Please design the lower half of a robot mower's floating outer shell, 20,000 a year. It keeps feet from the blades, takes bumps and serves as the carrying grip at the tail (mower 9.3 kg).

Datum: ground z = 0, nose towards −y, middle x = 0. It hangs on four rubber mounts, M4, top faces at z 176, at (±130, −268) and (±130, 56). It floats 6 mm level each way, then must stop against 22.4 mm collars round the mounts, up to z 154. The top cover's six 6.5 mm bosses end at (±80, −365, 190), (±133, −130, 203) and (±123, 22, 218). Two 10 × 3 magnets lie at (±82, 68), underside z 223.

Wheels of 192 mm turn at y 8, z 96, from x 174 outwards. The blades sweep a 180 mm circle round (0, −190), 20 to 60 mm above the ground; a guard on the chassis, down to z 25, stands beside and behind them and is open in front. A camera and a charging socket look out of the nose, |x| < 38, z 91 to 178. A console 133 mm wide rises through the top, y −264 to 28. Envelope: 470 × 620 mm. Sun, rain, hose.

Sun and knocks point to ASA, unpainted, and the many seats to one injection moulding with a 3 mm wall. Ahead of the wheels the lower edge runs 25 mm above the ground, with a stepped notch at the nose, up to 36.5 mm. From the wheel arches back, tail included, it lies 195 to 198 mm up; at the tail it is left to the chassis guard, not this part, to keep feet from the blades. Below a 25 mm cut the blades turn up to 5 mm under that guard's edge, so a foot probe must still be tried from behind at the 20 mm cut; if the blades touch it, the lowest cut must rise to 30 mm.

Each mount and cover boss gets a cup in the deck, so all heights come from one tool. The mount cups have 3 mm drains. On the outer side their walls run on down to z 150, overlap the collars by 4 mm and meet them after 6 mm of float.

The grip is a second wall, 100 mm wide, tied to the tail by seven ribs, so that the 3 mm skin does not carry the 91 N alone. The wheel arch clears the tyre by 6 mm at the top.

The nose opening and the eight 1.5 mm ribs on each front panel face forward, across the mould's pull, so a front slide forms them. The sprue stands on the deck under the cover; drilled out, it leaves an 8 mm drain.

The part in CadQuery (millimetres):

```python
"""Skirt."""

import math
import cadquery as cq

SHELL_WALL = 3
SKIRT_EDGE_Z = 25
SKIRT_FOOT_Z = SKIRT_EDGE_Z - 3
SKIRT_LINES = [
    ((0, -446, 60), (0, -436, 102), (0, -421, 127), (0, -419, 186)),
    ((60, -445, 60), (56, -435, 102), (52, -420, 127), (51, -418, 184)),
    ((121, -439, 60), (113, -429, 102), (105, -414, 127), (100, -411, 178)),
    ((172, -424, 60), (160, -414, 102), (146, -401, 127), (137, -397, 164)),
    ((203, -393, 60), (187, -381, 101), (162, -373, 123), (154, -368, 152)),
    ((211, -342, 58), (198, -337, 103), (176, -335, 109), (166, -331, 140)),
    ((210, -304, 53), (200, -302, 104), (182, -303, 108), (172, -302, 136)),
    ((210, -286, 48), (201, -287, 102), (185, -287, 108), (175, -280, 141)),
    ((210, -268, 44), (208, -271, 65), (183, -268, 92), (170, -259, 160)),
    ((210, -230, 42), (209, -230, 65), (178, -230, 92), (159, -226, 187)),
    ((210, -178, 42), (209, -182, 65), (175, -186, 92), (157, -187, 198)),
    ((210, -146, 42), (209, -148, 66), (174, -162, 92), (157, -160, 201)),
    ((210, -126, 44), (208, -129, 100), (169, -150, 124), (157, -140, 204)),
    ((210, -102, 46), (207, -105, 152), (163, -123, 168), (157, -114, 208)),
    ((210, -68, 48), (206, -69, 193), (160, -82, 202), (155, -79, 213)),
    ((210, -20, 50), (206, -20, 215), (157, -24, 218), (149, -24, 222)),
    ((210, 40, 50), (206, 38, 221), (155, 32, 223), (147, 30, 227)),
    ((209, 76, 50), (205, 72, 221), (155, 61, 225), (146, 57, 229)),
    ((168, 99, 50), (165, 95, 221), (135, 79, 225), (128, 73, 231)),
    ((85, 111, 50), (84, 107, 221), (72, 92, 227), (69, 86, 233)),
    ((0, 112, 50), (0, 108, 221), (0, 94, 227), (0, 88, 233))]
SKIRT_BLENDS, BUMPER_STEP = (0, 0, 7, 4, 0, 0), 0.6
DECK_Z, DECK_SLOPE, DECK_SHARE = 226, 0.085, 0.77  # the deck under the cover: its height at y = 0, its rise and its share of the width
NOSE_LINES = [
    ((0, -449, 56), (0, 0, 80)), ((28, -449, 56), (22, 0, 80)), ((56, -448, 57), (44, 0, 80)), ((68, -444, 76), (52, 0, 90)),
    ((71, -437, 104), (53, 0, 110)), ((72, -423, 128), (54, 0, 132)), ((72, -422, 146), (55, 0, 148)), ((73, -422, 154), (66, 0, 152)),
    ((73, -421, 166), (67, 0, 165)), ((74, -421, 200), (68, 0, 198)), ((74, -421, 214), (68, 0, 210)), ((40, -421, 216), (36, 0, 212)), ((0, -421, 216), (0, 0, 212))]
THROAT_Y, THROAT_Z, THROAT_LEAN = -424, 80, 0.11
RIB_FOOT_Z, RIB_PITCH, RIB_INNER_X, RIB_HEIGHT = 132, 6, 77, 1.5
RIB_OUTER_X = (153, 150, 146, 141, 134, 124, 110, 92)
ARCH = [(-113, 0, 0), (140, 0, 0), (140, 194, 0), (30, 198, 0), (-98, 199, 96)]  # y, z, corner radius
NOTCHES = [(-160, 15), (160, 15), (151, 32), (82, 32), (78, 36.5), (-78, 36.5), (-82, 32), (-151, 32)]  # x, z
DECK_OPENING = [(-110, -290, 70), (110, -290, 70), (110, 54, 12), (70, 58, 10), (56, 70, 10), (-56, 70, 10), (-70, 58, 10), (-110, 54, 12)]
COVER_FIXINGS = [(s * x, y, z) for x, y, z in ((80, -365, 190), (133, -130, 203), (123, 22, 218)) for s in (1, -1)]
SPRUE_Y, SPRUE_HOLE = -301, 8  # a drain where the sprue is drilled out
SHELL_MAGNETS, SHELL_MAGNET_Z = [(82, 68), (-82, 68)], 223
MOUNT_X, MOUNT_FRONT_Y, MOUNT_REAR_Y = 130, -268, 56
MOUNTS = [(s * MOUNT_X, y) for y in (MOUNT_FRONT_Y, MOUNT_REAR_Y) for s in (1, -1)]
MOUNT_D = 15
MOUNT_LENGTH = 30
SHELL_FLOAT = 6
COLLAR_D = 22.4
FENDER_GAP = 4
DRAIN_D = 3
GRIP_Y, GRIP_Z, GRIP_RIBS, GRIP_PITCH = 96, 196, 7, 16  # the carrying grip under the tail
CASE_CLEAR = 4.5
BOARD_CLEAR = 3.4
MAGNET_D = 10
RIM_Z = 146


def tan(degrees):
    return math.tan(math.radians(degrees))


def oblong(w, l, r=0, x=0, y=0):
    """The corners (x, y, radius) of a rectangle."""
    return [(x + a * w / 2, y + b * l / 2, r) for a, b in ((-1, -1), (1, -1), (1, 1), (-1, 1))]


def sketch(corners, grow=0, plane=cq.Plane.XY()):
    """The outline through corners (x, y, radius) that run anticlockwise, grown outward by grow."""
    points, turns = [cq.Vector(x, y) for x, y, _ in corners], []
    for k, (point, (_, _, r)) in enumerate(zip(points, corners)):
        come, go = (point - points[k - 1]).normalized(), (points[(k + 1) % len(points)] - point).normalized()
        a, b, hand = cq.Vector(come.y, -come.x), cq.Vector(go.y, -go.x), math.copysign(1, come.cross(go).z)
        mitre = (a + b) / (1 + a.dot(b))
        radius = max(r + hand * grow, 0.3) if r else 0
        centre = point + mitre * (grow - hand * radius)
        turns.append([centre + way * (hand * radius) for way in (a, mitre.normalized(), b)])
    edges = []
    for k, turn in enumerate(turns):
        edges.append(cq.Edge.makeLine(turns[k - 1][2], turn[0]))
        if corners[k][2]:
            edges.append(cq.Edge.makeThreePointArc(*turn))
    return cq.Wire.assembleEdges(edges).moved(plane.location)


def peg(d, z0, z1, draft=1, x=0, y=0):
    """A boss or bore, d across at z0, that narrows by its draft towards z1."""
    h, foot, way = abs(z1 - z0), cq.Vector(x, y, z0), cq.Vector(0, 0, math.copysign(1, z1 - z0))
    if draft:
        return cq.Solid.makeCone(d / 2, d / 2 - h * tan(draft), h, foot, way)
    return cq.Solid.makeCylinder(d / 2, h, foot, way)


def pad(corners, z0, z1, draft=1, grow=0):
    """A sketch at z0, extruded to z1 and narrowing by its draft."""
    ends = [sketch(corners, g, cq.Plane.XY((0, 0, z))) for g, z in ((grow, z0), (grow - abs(z1 - z0) * tan(draft), z1))]
    return cq.Solid.makeLoft(ends, True)


def blend(rows, u):
    """The point at u of the cubic B-spline that has these control rows."""
    k = min(int(u), len(rows) - 4)
    t = u - k
    shares = ((1 - t) ** 3, 3 * t ** 3 - 6 * t * t + 4, -3 * t ** 3 + 3 * t * t + 3 * t + 1, t ** 3)
    return [sum(s * row[i] for s, row in zip(shares, rows[k:k + 4])) / 6 for i in range(len(rows[0]))]


def station(lines, u):
    """Where each line of a table lies at u, counted in rows from the nose; the other side is its mirror image."""
    flip = lambda row: [(-x, y, z) for x, y, z in row]
    rows = [flip(lines[2]), flip(lines[1]), *lines, flip(lines[-2]), flip(lines[-3])]
    return [cq.Vector(*blend(line, u + 1)) for line in zip(*rows)]


def inward(profile, u, depth):
    """The corners of the profile at u, moved in by depth square to the skin, and mitred."""
    here, before, after = profile(u), profile(u - 0.02), profile(u + 0.02)
    moved = []
    for k, point in enumerate(here):
        normals = [(after[k] - before[k]).cross(here[j + 1] - here[j]).normalized() for j in (max(k - 1, 0), min(k, len(here) - 2))]
        moved.append(point - (normals[0] + normals[1]) * (depth / (1 + normals[0].dot(normals[1]))))
    return moved


def straight(corners):
    return [list(pair) for pair in zip(corners, corners[1:])]


def rounded(corners, blends):
    """Straight pieces between the corners, and a curved one at each corner that has a blend."""
    curves, last = [], corners[0]
    for k, size in list(enumerate(blends))[1:]:
        turn = [corners[k] + (corners[j] - corners[k]) * (1.1 * size / (2 * size + (corners[j] - corners[k]).Length)) for j in (k - 1, k, k + 1)] if size else [corners[k]]
        curves += [[last, turn[0]]] + [turn] * bool(size)
        last = turn[-1]
    return curves


def patch(net):
    """The Bezier face that has these four control rows."""
    face = cq.Face.makeRuledSurface(*(cq.Edge.makeBezier([row[end] for row in net]) for end in (0, -1)))
    skin = face._geomAdaptor()
    skin.IncreaseDegree(3, len(net[0]) - 1)
    for i, row in enumerate(net, 1):
        for j, point in enumerate(row[1:-1], 2):
            skin.SetPole(i, j, point.toPnt())
    return face.trim(skin.UKnot(1), skin.UKnot(2), skin.VKnot(1), skin.VKnot(2))


def swept(profile, table):
    """The solid that a profile sweeps from the nose to the tail on both sides. profile(u) is a chain of Bezier curves; flat faces cap its two ends."""
    def rail(u):
        on = [[(b - a) / 0.06 for a, b in zip(*curves)] for curves in zip(profile(u - 0.01), profile(u + 0.01))]
        return [[[p + way * side for p, way in zip(*curve)] for side in (-1, 0, 1)] for curve in zip(profile(u), on)]
    rails = [rail(u) for u in range(len(table))]
    nets = [[[*start[1:], *end[:2]] for start, end in zip(*pair)] for pair in straight(rails)]
    nets += [[[[cq.Vector(-p.x, p.y, p.z) for p in row] for row in net] for net in span] for span in nets]
    faces = [patch(net) for span in nets for net in span]
    for end in (0, -1):
        border = [cq.Edge.makeBezier([row[end] for row in span[end]]) for span in nets]
        faces.append(cq.Face.makeFromWires(cq.Wire.assembleEdges(border)))
    return cq.Solid.makeSolid(cq.Shell.makeShell(faces))


def deck_z(y):
    return DECK_Z + DECK_SLOPE * y


def skirt_corners(u):
    band, shoulder, root, top = station(SKIRT_LINES, u)
    out = cq.Vector(band.x, (band.y + 170) * abs((band.y + 170) / 280) ** 3, 0).normalized()
    foot = cq.Vector(band.x, band.y, SKIRT_FOOT_Z) + out * ((band.z - SKIRT_FOOT_Z) * 0.03)
    y = -160 + (top.y + 160) * 0.91
    return [foot, band, shoulder, root, top, cq.Vector(top.x * DECK_SHARE, y, deck_z(y))]


def skirt_body(depth=0):
    """The skirt's skin as a solid, or the room that lies depth inside it."""
    def profile(u):
        foot, band, *wall, top, _ = inward(skirt_corners, u, depth)
        y = -160 + (top.y + 160) * 0.91
        step = [] if depth else [inward(skirt_corners, u, BUMPER_STEP)[1] + cq.Vector(0, 0, BUMPER_STEP)]
        return rounded([cq.Vector(foot.x, foot.y, SKIRT_FOOT_Z - depth), band, *step, *wall, top, cq.Vector(top.x * DECK_SHARE, y, deck_z(y) - depth)], (0,) * len(step) + SKIRT_BLENDS)
    return swept(profile, SKIRT_LINES)


def nose_funnel(wall=0):
    """The bevelled nose opening, or with a wall the lump that backs it."""
    def profile(u):
        border, throat = station(NOSE_LINES, u)
        along = station(NOSE_LINES, u + 0.02)[1] - station(NOSE_LINES, u - 0.02)[1]
        out = cq.Vector(along.z, 0, -along.x).normalized()
        throat = throat + out * (wall * 0.5)
        throat = cq.Vector(throat.x, THROAT_Y + THROAT_LEAN * (throat.z - THROAT_Z) + wall * 1.3, throat.z)
        border = border + out * (wall * 0.5) + cq.Vector(0, wall * 0.9, 0)
        lines = [cq.Vector(border.x, -465, border.z) + out * 3, border, throat]
        return straight(lines if wall else [*lines, cq.Vector(throat.x, -402, throat.z) - out * 0.6])
    return swept(profile, NOSE_LINES)


def panel_y(x, z):
    """Where the skin of the ribbed panel lies."""
    def at(u):
        root, top = station(SKIRT_LINES, u)[2:]
        return root + (top - root) * ((z - root.z) / (top.z - root.z))
    low, high = 0, 4
    for _ in range(24):
        middle = (low + high) / 2
        low, high = (middle, high) if at(middle).x < x else (low, middle)
    return at(low).y


def nose_rib(z, outer_x):
    ribs = []
    for x in (RIB_INNER_X + (outer_x - RIB_INNER_X) * k / 6 for k in range(7)):
        y = panel_y(x, z)
        ribs.append(cq.Wire.makePolygon([cq.Vector(x, y + 1.5, z - 2.2), cq.Vector(x, y - RIB_HEIGHT, z - 1.4), cq.Vector(x, y - RIB_HEIGHT, z + 0.4), cq.Vector(x, y + 1.5, z + 2.6)], close=True))
    return cq.Solid.makeLoft(ribs)


MOUNT_TOP, FENDER_D = RIM_Z + MOUNT_LENGTH, COLLAR_D + 2 * SHELL_FLOAT
SKIRT_CUPS = [*((x, y, MOUNT_TOP + SHELL_WALL, FENDER_D, CASE_CLEAR) for x, y in MOUNTS), *((x, y, z, 10, BOARD_CLEAR) for x, y, z in COVER_FIXINGS),
              *((x, y, SHELL_MAGNET_Z, MAGNET_D + 0.1, 0) for x, y in SHELL_MAGNETS)]


def group(solids):
    return cq.Workplane().newObject(list(solids))


def skirt_outside():
    ribs = [nose_rib(RIB_FOOT_Z + k * RIB_PITCH, x) for k, x in enumerate(RIB_OUTER_X)]
    return (
        cq.Workplane(obj=skirt_body())
        .cut(nose_funnel())
        .union(group([*ribs, *(rib.mirror("YZ") for rib in ribs)]))
        .cut(pad(DECK_OPENING, 185, 250, draft=-1))
        .cut(group(peg(d, z, 250, draft=-1, x=x, y=y) for x, y, z, d, _ in SKIRT_CUPS))
        .cut(group(peg(hole, z - 5, z + 1, draft=0, x=x, y=y) for x, y, z, _, hole in SKIRT_CUPS if hole))
        .cut(group(peg(DRAIN_D, MOUNT_TOP - 2, MOUNT_TOP + SHELL_WALL + 1, draft=0, x=x - math.copysign(MOUNT_D - DRAIN_D, x), y=y) for x, y in MOUNTS))
    )


def fender(x, y):
    """The wall of a mount's cup runs on down, on the outer side, and meets the tub's collar at the end of the float.."""
    return (
        cq.Workplane(obj=peg(FENDER_D + 4.8, MOUNT_TOP + 1, RIM_Z + FENDER_GAP, draft=0.5))
        .cut(peg(FENDER_D - 0.5, MOUNT_TOP + 1, RIM_Z + FENDER_GAP, draft=-0.5))
        .intersect(cq.Workplane(obj=pad(oblong(30, 50, x=math.copysign(15 - SHELL_FLOAT, x)), MOUNT_TOP + 1, RIM_Z)))
        .translate((x, y, 0))
        .val()
    )


def skirt_inside():
    """The room under the skirt, with all that lies below its lower edge."""
    arch = cq.Workplane("YZ").newObject([sketch(ARCH, plane=cq.Plane.YZ())]).toPending().extrude(260, both=True)
    notches = cq.Workplane("XZ", origin=(0, -405, 0)).polyline(NOTCHES).close().extrude(115)
    inside = (
        cq.Workplane(obj=skirt_body(SHELL_WALL))
        .cut(nose_funnel(SHELL_WALL))
        .union(pad(oblong(520, 680, y=-180), -20, SKIRT_EDGE_Z, draft=0))
        .union(arch)
        .union(notches)
        .cut(group(peg(d + 5, z - SHELL_WALL, 250, draft=-1, x=x, y=y) for x, y, z, d, _ in SKIRT_CUPS))
        .cut(group(fender(x, y) for x, y in MOUNTS))
    )
    # the grip: a second wall, ribbed to the tail
    grip_ribs = [(k - (GRIP_RIBS - 1) / 2) * GRIP_PITCH for k in range(GRIP_RIBS)]
    return (
        inside
        .cut(pad(oblong((GRIP_RIBS - 1) * GRIP_PITCH + 4, 2.6, y=GRIP_Y), DECK_Z, GRIP_Z, draft=0.6))
        .cut(group(pad(oblong(2.2, 11, x=x, y=GRIP_Y + 5.5), DECK_Z, GRIP_Z, draft=0.6) for x in grip_ribs))
    )


sprue = cq.Workplane(origin=(0, SPRUE_Y, deck_z(SPRUE_Y))).circle(SPRUE_HOLE / 2).extrude(2 * SHELL_WALL, both=True)
skirt = skirt_outside().cut(skirt_inside()).cut(sprue)

result = skirt
```
